- Anchors one end of a drum's tension rod to a steel hoop. The same piece must serve either end of the rod.
- Datum: the hoop's outer face, 209 mm in radius and 18 mm wide, and the middle of that width.
- The rod's axis runs 12 mm above the face, parallel to the drum's axis. Its bearing face lies 4.5 mm outward from mid-width.
- Head end: a 13 mm round head, then a square neck, 6.2 mm across flats, 8.4 mm across its rounded corners and 5 mm long. The post must stop it from turning.
- Nut end: a 6 mm thread and a 12 mm washer.
- Pull: 1 kN along the rod.
- Rain and sweat; bright finish.
- 18,000 a year.

At 18,000 a year a cold-headed blank pays, so the post is a round peg of C10C steel, 13 mm across and 19 mm high. Its tip is rounded to 2.5 mm. On an 18 mm hoop it leaves 2.5 mm each side for a weld.

The foot has a 2 mm bevel, filled by a weld all round. The pull puts 12 N m on that ring, 13 mm outside and 9 mm inside, which is 72 MPa. Closing the ring also keeps plating acid and rain out of the joint.

A flat is milled 2 mm deep to seat the head or washer. Its step is 7 mm from the eye's centre, just clear of the 13 mm head.

The eye is drilled to 6.8 mm and broached 6.6 mm square. The neck has 0.2 mm of play at each flat and can't turn, while the plain thread passes freely at the other end.

The part in CadQuery (millimetres):

```python
"""Rod post."""

import cadquery as cq

POST_D, POST_H, POST_TIP_R, EYE_H = 13, 19, 2.5, 12
WELD_BEVEL = 2  # round the foot, filled by the weld
EYE_D, EYE_AF = 6.8, 6.6  # drilled, then broached square for the rod's neck
SEAT_DEPTH, SEAT_STEP = 2, 7  # flat for the rod's head or washer, and from the eye to its step


def make_post_blank():
    return (
        cq.Workplane("XY")
        .circle(POST_D / 2)
        .extrude(POST_H)
        .faces(">Z")
        .edges()
        .fillet(POST_TIP_R)
        .faces("<Z")
        .edges()
        .chamfer(WELD_BEVEL)
    )


seat = (
    cq.Workplane("XY")
    .box(POST_D, POST_D, POST_H, centered=(False, True, False))
    .translate((SEAT_DEPTH - POST_D / 2 - POST_D, 0, EYE_H - SEAT_STEP))
)

eye_plane = cq.Workplane("YZ", origin=(0, 0, EYE_H))
drilled = eye_plane.circle(EYE_D / 2).extrude(POST_D, both=True)
broached = eye_plane.rect(EYE_AF, EYE_AF).extrude(POST_D, both=True)

post = make_post_blank().cut(seat).cut(drilled).cut(broached)

result = post
```
